A sliding rod in a tow bar has to be caught automatically at full reach and held against braking. Design the pivoted catch. Origin: its 8 mm pivot pin; x runs toward the catch point, y up.

- The rod's axis is at y = −33. Its 34 mm head arrives from +x, carrying a 35 mm ring. At rest its rear rim is at x = 65, and that face is hollowed to a 17° cone.
- The housing's channel is 12.6 mm wide, with its roof at y = 17.5. The slot below it, into the arm, runs from x = −14 to 85.
- A 9 mm spring presses down at x = 66, from the roof to y = 0.
- A release cam turns about (48, 0). Its 9.5 mm eccentric has 2 mm throw, starts 11° from straight down, toward the pin, and turns 115° further that way. A 10 mm stub must pass through first.

The thrust is 9.6 kN toward +x. Greased, but damp and salty. 6,000 a year.

The thrust tries to tip the catch out: it acts about 18 mm below the pin and 66 mm along, a line that leans 15°. The tooth's face is therefore undercut by 17°, like the head's cone, and the load draws it in.

The tooth reaches 3.3 mm below the head's rim. The cam lifts it about 4.3 mm, so it clears the 35 mm ring too. A sloped nose lets the arriving head push the lock up.

The cone's own curvature there is about 52 mm in radius. The face is crowned to 45 mm, so it beds in the middle and not on its edges. The root has a 2.6 mm radius, because it is the most stressed spot.

It is 12 mm stainless 420, laser-cut, milled on the working faces and hardened to 48 HRC. The window's top edge rests on the eccentric. The room below it lets the head lift the lock without turning the cam, and passes the stub. A shallow round pocket holds the spring.

The part in CadQuery (millimetres):

```python
"""Lock. The tooth's face is crowned across, to bed in the hollow cone of the guide head."""

from math import asin, cos, degrees, radians, sin, tan
import cadquery as cq

BORE = 35.2
PIN_X = -476
CAM_X = -428
LOCK_Z = 33
PIN_D = 8
LOCK_T, LOCK_BACK, HOOK_X, TOOTH_Z, UNDERCUT, ROOT_R, TOOTH_R = 12, 41.5, -410, 13.7, 17, 2.6, 45
STUB_D = 10
ECCENTRIC_D = 9.5
THROW = 2
LEVER_D = 10
LIFT = 115
SPRING_LOW = 33
SPRING_SEAT = 9.5
SPAN = CAM_X - PIN_X
LEVER_REST = degrees(asin((LEVER_D + PIN_D) / 2 / SPAN))
THROW_REST = LEVER_REST - 90  # the cam's lever rests on the pin and the eccentric trails it by 90 degrees, so that it breaks the tooth loose near its dead centre; the angle is mirrored left to right, as only its height is used
HEAD_D = 34


def polar(r, angle):
    return r * cos(radians(angle)), r * sin(radians(angle))


def outline(points):
    """A sketch from corners (x, y) or (x, y, radius)."""
    corners = [p[:2] for p in points]
    sketch = cq.Sketch().polygon(corners + corners[:1])
    for p in points:
        if len(p) > 2:
            sketch = sketch.vertices(cq.selectors.NearestToPointSelector((*p[:2], 0))).fillet(p[2]).reset()
    return sketch


def hook_face(z, proud=0):
    """The middle of the tooth's face, which lies on the guide head's dish; it leans so far that the thrust draws the lock shut."""
    return cq.Vector(HOOK_X - PIN_X - proud + (z - HEAD_D / 2) * tan(radians(UNDERCUT)), z - LOCK_Z)


def lock_outline():
    """With stock on the tooth's face."""
    tooth, eye, low, seat = HOOK_X - PIN_X, LOCK_BACK - LOCK_Z, BORE / 2 + 0.7, SPRING_LOW + 2
    nose, hook = tooth + 13, lambda z: (hook_face(z, 0.1).x, z)
    points = [(-eye, LOCK_Z - eye + 1, 6), (30, low, 20), (tooth - 10, low, 5), (*hook(22.8), ROOT_R), hook(TOOTH_Z), (nose - 10, TOOTH_Z, 2), (nose, 19, 1), (nose, 23, 2),
              (nose - 5, seat, 2), (tooth - 7, seat, 2.6), (tooth - 9, LOCK_BACK, 4), (-eye, LOCK_BACK, 8)]
    return outline([(p[0], p[1] - LOCK_Z, *p[2:]) for p in points])


def lock_window():
    """Its top lies on the eccentric; below there is room for the guide head to lift the lock."""
    r, rest, lifted = ECCENTRIC_D / 2, polar(THROW, THROW_REST)[1], polar(THROW, THROW_REST + LIFT)[1]
    near, far, low = SPAN - THROW - r - 1, SPAN + STUB_D / 2 + 0.5, 2 * rest - lifted - r - 0.2
    return outline([(near, low, 2.6), (far, low, 2.6), (far, rest + r, 2.6), (near, rest + r, 2.6)])


TOOTH_UP, TOOTH_IN, ROOT = cq.Vector(*polar(1, 90 - UNDERCUT)), cq.Vector(*polar(1, -UNDERCUT)), hook_face(17.7)  # along the face, into it, and where it ends

side = cq.Workplane("XY", origin=(0, 0, -LOCK_T / 2))
body = side.placeSketch(lock_outline()).extrude(LOCK_T)
window = side.placeSketch(lock_window()).extrude(LOCK_T)
pin_hole = side.circle((PIN_D + 0.1) / 2).extrude(LOCK_T)

crown = ROOT + TOOTH_IN * TOOTH_R
groove = (
    cq.Workplane(cq.Plane(origin=crown, xDir=TOOTH_IN, normal=(0, 0, 1)))
    .center(-TOOTH_R - ROOT_R, -3)
    .slot2D(6 + 2 * ROOT_R, 2 * ROOT_R, 90)
    .revolve(20, (TOOTH_R + ROOT_R, 0, 0), (TOOTH_R + ROOT_R, 1, 0))
    .rotate(crown.toTuple(), (crown + TOOTH_UP).toTuple(), -10)
)

spring_seat = (
    cq.Workplane("XZ", origin=(HOOK_X - PIN_X, SPRING_LOW - LOCK_Z, 0))
    .circle(SPRING_SEAT / 2)
    .extrude(-LOCK_T)
)

result = body.cut(window).cut(groove).cut(pin_hole).cut(spring_seat)
```
